Design the block that carries an interferometer head, its reference mirror and a home sensor on a granite base. We need 20 a year.

Datum: front face, centreline; x runs outward. The front is 218 mm from the stage's centre.

- Base: M6 bushes at (30, ±22) and (132, ±26), sunk 0.5 mm below the granite's face.
- Head: stands 39 mm above the granite and covers x = 40 to 160, 72 mm wide, with a 1 mm gap below. M4 screws at (50, ±30) and (152, 0); 4 mm dowels at (152, ±27).
- Mirror holder, Invar: M3 screws at x = 5 and 16, y = ±34; either side may be used.
- Sensor: 6 mm across, x = -13 to 27, y = 0, axis 35 mm above the granite. A strap with M3 screws at (11, ±7) holds it. Its 3 mm fibre must leave at the rear.
- Granite grows 6 µm/m per K. The mirror should stay in place as the room warms.

Warmth decides the material. The granite carries the mount's screws, on average 299 mm from the centre, outward by 0.299 x 6 = 1.8 µm/K. From there aluminium grows 70 mm back towards the mirror holder's screws, by 0.070 x 23 = 1.6 µm/K. The mirror nearly stands still; a steel mount would give back only half.

The block is 160 x 76 x 39 mm, just wider than the head. The M6 heads sink 9 mm, clear of the head above, and 40 mm screws still reach 9.5 mm into the bushes.

The sensor lies in a 6.1 mm groove. A 1 mm recess for its strap leaves the sensor 0.15 mm proud, so the strap presses on it.

The fibre cannot pass under the head in a 1 mm gap, and the head's rear screw stands on the centreline. So a 12 mm duct starts in the top, breaks through at mid-height and leaves along the underside. Each duct is milled from its own side, in two holdings.

The model, in build123d:

```python
"""Head mount. z = 0 is its top face, 39 mm above the granite."""

from build123d import *

DOWN = (Align.CENTER, Align.CENTER, Align.MAX)
PITCH = {2.5: 0.45, 3: 0.5, 4: 0.7, 5: 0.8, 6: 1, 8: 1.25, 12: 1.75}
TAP_DRILL = {2.5: 2.05, 3: 2.5, 4: 3.3, 5: 4.2, 6: 5, 8: 6.8, 12: 10.2}
CLEAR = {2.5: 2.9, 3: 3.4, 4: 4.5, 5: 5.5, 6: 6.6, 12: 14}
COUNTERBORE = {3: (6.5, 4.5), 4: (8, 4.5), 6: (11, 6.5)}
DOWEL_D = 4
PRESS = 0.02
MOUNT_R, MOUNT_L, MOUNT_W, MOUNT_H, MOUNT_SINK = 218, 160, 76, 39, 9
MOUNT_SCREWS = [(x, s * y) for x, y in ((30, 22), (132, 26)) for s in (-1, 1)]
DUCT_W, DUCT_TOP, DUCT_UNDER = 12, (34, 104), 50  # the home sensor's fibre dives through the mount
ONE_LANE = (0,)
SENSOR_D = 6
STRAP, STRAP_X, STRAP_SCREW_Y, STRAP_SINK, STRAP_BITE = (14, 21, 0.4), 11, 7, 1, 0.15
SENSOR_GROOVE = STRAP_SINK + SENSOR_D - STRAP_BITE
HEAD_R = 318
HEAD_CORNER = 8
HEAD_NOSE = -50
HEAD_TAIL = 52
YAW_DOWELS = [(HEAD_TAIL, s * 27) for s in (-1, 1)]
DOWEL_SEAT = 7
HEAD_SCREWS = [(HEAD_NOSE, -30), (HEAD_NOSE, 30), (HEAD_TAIL, 0)]
HOLDER_SCREWS = [(5, 34), (16, 34)]


def spots(places, points):
    return [place * Pos(*p) for place in places for p in points]


MOUNT_HEAD_TAPS = [(HEAD_R - MOUNT_R + x, y) for x, y in HEAD_SCREWS]
MOUNT_DOWELS = [(HEAD_R - MOUNT_R + x, y) for x, y in YAW_DOWELS]
HOLDER_TAPS = [(x, s * y) for x, y in HOLDER_SCREWS for s in (-1, 1)]
STRAP_SCREWS = [(0, -STRAP_SCREW_Y), (0, STRAP_SCREW_Y)]


def mouths(plane, points):
    plane = plane if isinstance(plane, Plane) else Plane.XY.offset(plane)
    return Locations(*spots([plane.location], points))


def drilled(plane, points, d, depth):
    with mouths(plane, points):
        Cylinder(d / 2, depth, align=DOWN, mode=Mode.SUBTRACT)


def tapped(plane, points, m, depth):
    """A blind thread, with the tap drill three pitches deeper."""
    drilled(plane, points, m, depth)
    drilled(plane, points, TAP_DRILL[m], depth + 3 * PITCH[m])


def counterbored(plane, points, m, through, sink=None):
    drilled(plane, points, CLEAR[m], through)
    drilled(plane, points, COUNTERBORE[m][0], sink or COUNTERBORE[m][1])


def mount_pockets(lanes):
    """Outlines of the upper ducts, the lower ducts, the sensors' grooves and the seat of their straps."""
    outlines = []
    for x0, x1, width in ((*DUCT_TOP, DUCT_W), (DUCT_UNDER, MOUNT_L + DUCT_W, DUCT_W), (-DUCT_W / 2, DUCT_TOP[0] + DUCT_W / 2, SENSOR_D + 0.1)):
        with BuildSketch() as s, Locations(*[((x0 + x1) / 2, y) for y in lanes]):
            SlotOverall(x1 - x0, width)
        outlines.append(s.sketch)
    with BuildSketch() as s, Locations((STRAP_X, 0)):
        RectangleRounded(STRAP[0] + 2, STRAP[1] + 2 * max(lanes) + 2, 2.5)
    return *outlines, s.sketch


def strap_taps(lanes):
    return [(STRAP_X, lane + y) for lane in lanes for _, y in STRAP_SCREWS]


lanes = ONE_LANE
taps = HOLDER_TAPS

upper, lower, grooves, seat = mount_pockets(lanes)
with BuildPart() as p:
    Box(MOUNT_L, MOUNT_W, MOUNT_H, align=(Align.MIN, Align.CENTER, Align.MAX))
    fillet(p.edges().filter_by(Axis.Z).group_by(Axis.X)[-1], HEAD_CORNER)
    for outline, depth in ((upper, MOUNT_H / 2 + 1), (Pos(0, 0, -MOUNT_H / 2) * lower, MOUNT_H / 2), (grooves, SENSOR_GROOVE), (seat, STRAP_SINK)):
        extrude(outline, depth, (0, 0, -1), mode=Mode.SUBTRACT)
    counterbored(0, MOUNT_SCREWS, 6, MOUNT_H, MOUNT_SINK)
    tapped(0, MOUNT_HEAD_TAPS, 4, 11)
    tapped(0, strap_taps(lanes) + taps, 3, 9)
    drilled(0, MOUNT_DOWELS, DOWEL_D - PRESS, DOWEL_SEAT)

result = p.part
```
